- Sits between two steel hanger plates that carry a suspension pivot, and passes side loads from one plate to the other.
- The plates' inner faces are nominally 69 mm apart. They are 5 mm legs, folded about 150 mm above the shaft, and each may lie up to 0.6 mm off at the shaft. A 10 mm shaft runs through both.
- Side load: at most 370 N, from a wheel unit scrubbing sideways under full load.
- The tyre and the castor wheel come within 10 mm of the shaft's axis.
- It doesn't turn with anything and needs no fit on the shaft.
- Dry indoor floors, some dust.
- 800 a year.

This is a strut in pure compression, so a length of precision tube is enough. I take 14 × 1.5 mm in S235: the 11 mm bore drops over the 10 mm shaft with room for plating, and the 7 mm radius stays inside the 10 mm left by the wheels.

The ring's area is 59 mm², so 370 N gives about 6 MPa. Size is set by the shaft and the plates' faces, not by strength.

The length matters most. At 68.8 mm it slips between plates 69 mm apart without spreading them, and after 0.2 mm of movement both share the load. The folds' scatter can make that gap anything from 67.8 to 70.2 mm. In the narrowest the tube has to spring each plate out by 0.5 mm, which takes roughly 100 N and does the plates no harm; in the widest they share the load only after 1.4 mm. Sawing holds the length well enough for this. Tumbling takes off the burrs that would hold it away from the plates, and zinc plating protects it.

The part in build123d (millimetres):

```python
"""Rocker spacer. It makes both hangers share a side load."""

from build123d import *

ROCKER_T = 5
ROCKER_TUBE = (14, 1.5)
HANGER_HALF = 39.5
ADD = Mode.ADD
CUT = Mode.SUBTRACT


def level(z):
    """Sketch in x and y; extrudes upward."""
    return Plane.XY.offset(z)


def discs(d, centres):
    with BuildSketch() as sketch:
        with Locations(*centres):
            Circle(d / 2)
    return sketch.sketch


def pad(sketch, plane, amount, mode=ADD):
    extrude(plane * sketch, amount, dir=plane.z_dir, mode=mode)


def boss(d, z0, z1, mode=ADD, centres=((0, 0),)):
    pad(discs(d, centres), level(z0), z1 - z0, mode)


def sleeve(outside, bore, length):
    with BuildPart() as part:
        boss(outside, 0, length)
        boss(bore, 0, length, CUT)
    return part.part


ROCKER_SPACER_L = 2 * (HANGER_HALF - ROCKER_T) - 0.2

d, wall = ROCKER_TUBE

result = sleeve(d, d - 2 * wall, ROCKER_SPACER_L)
```
